- Pivot between the leg of a toy robot and a post on its foot, one on each side. The leg swings 84°.
- Distances from the middle plane: the leg's lug runs from 21.0 to 28.2 mm, the post from 28.9 to 31.5 mm. Outside that, the post has a round recess, 5 mm across, up to its face at 32.3 mm.
- Both are ABS; their bores can follow the pin. The lug's eye is at least 6.4 mm across.
- Leads pass close inside the right lug, so nothing may come through it.
- Worst load: 150 N across the pin, if one side takes all of it.
- It goes in from outside, after the leg is in place, and must not work loose.
- It can be seen, between black parts.
- 400,000 a year.

The post loads the pin at its middle, 2 mm outside the lug. 150 N then bends it with 300 N mm. At 3 mm diameter that is 113 MPa, easy for plain C10C steel; at 2 mm it would be 382 MPa, about where this steel starts to yield.

The pin is headed from wire in one blow. The head is 4.6 mm across and 0.8 mm thick; it sits in the post's recess with 0.1 mm of end play and stops the pin from going further in.

The shank is 9.5 mm long and ends 22.1 mm from the middle plane, so about 1 mm of lug stays closed in front of the leads. It turns in the post and is fixed in the leg: 5.6 mm near the tip are knurled and grip the ABS, while the part in the post stays smooth. The tip is tapered over 0.4 mm to find the bore. Blackening matches the parts around it.

CAD program (CadQuery, mm):

```python
"""Ankle pin."""

import cadquery as cq

STOUT_PIN_D = 3
PIN_HEAD = 0.8
ANKLE_PIN = 9.5


def headed_pin(d, length):
    """The head bears on z = 0."""
    # pins and shafts are knurled where they are tight, and drawn smooth
    return cq.Workplane("XZ").polyline(pin_profile(d, length)).close().revolve(360, (0, 0), (0, 1))


def pin_profile(d, length):
    r, head = d / 2, d / 2 + 0.8
    return [(0, -length), (r - 0.3, -length), (r, 0.4 - length), (r, 0), (head, 0), (head, PIN_HEAD - 0.25), (head - 0.25, PIN_HEAD), (0, PIN_HEAD)]


result = headed_pin(STOUT_PIN_D, ANKLE_PIN)
```
